Requirements for the two pieces that hold a small aircraft's battery to the circuit board above it:

- The gap between the board's underside and the battery's top is 3.9 mm, and the battery's thickness varies a little.
- On each side of the battery, an insulating film leaves a bare patch 5.6 mm wide and 7 mm long, whose outer 1 mm is the battery's rounded edge. The piece must stick there.
- The battery weighs 5.4 g. A landing at 50 g pulls it down with 2.6 N, or 1.3 N on each piece if nothing below helps.
- During assembly the battery is folded down onto the pieces and must stay there while the aircraft is open and upside down.
- 200,000 a year.

The gap varies with the battery, so the piece has to be springy. I choose a foam block 5 mm thick, which the 3.9 mm gap squeezes by 1.1 mm. It keeps pressing on a thinner battery and gives way to a thicker one.

In plan it is 5 x 6.4 mm, which leaves 0.6 mm in all each way inside the bare patch for placing by hand. About 27 mm² of it lies on the battery's flat top: 1.3 N ÷ 27 mm² = 0.05 MPa in the worst landing.

Both faces are adhesive, so the pad goes on the board first and catches the battery as it folds down. Corners are rounded to 0.8 mm, and a steel-rule die cuts it from sheet.

CAD program (build123d, mm):

```python
"""Cell pad."""

from build123d import *

PAD = 5
PAD_L = 6.4
CUT_CORNER = 0.8
width = PAD
length = PAD_L
thickness = PAD
corner = CUT_CORNER

with BuildPart() as part:
    with BuildSketch():
        RectangleRounded(width, length, corner)
    extrude(amount=thickness)

result = part.part
```
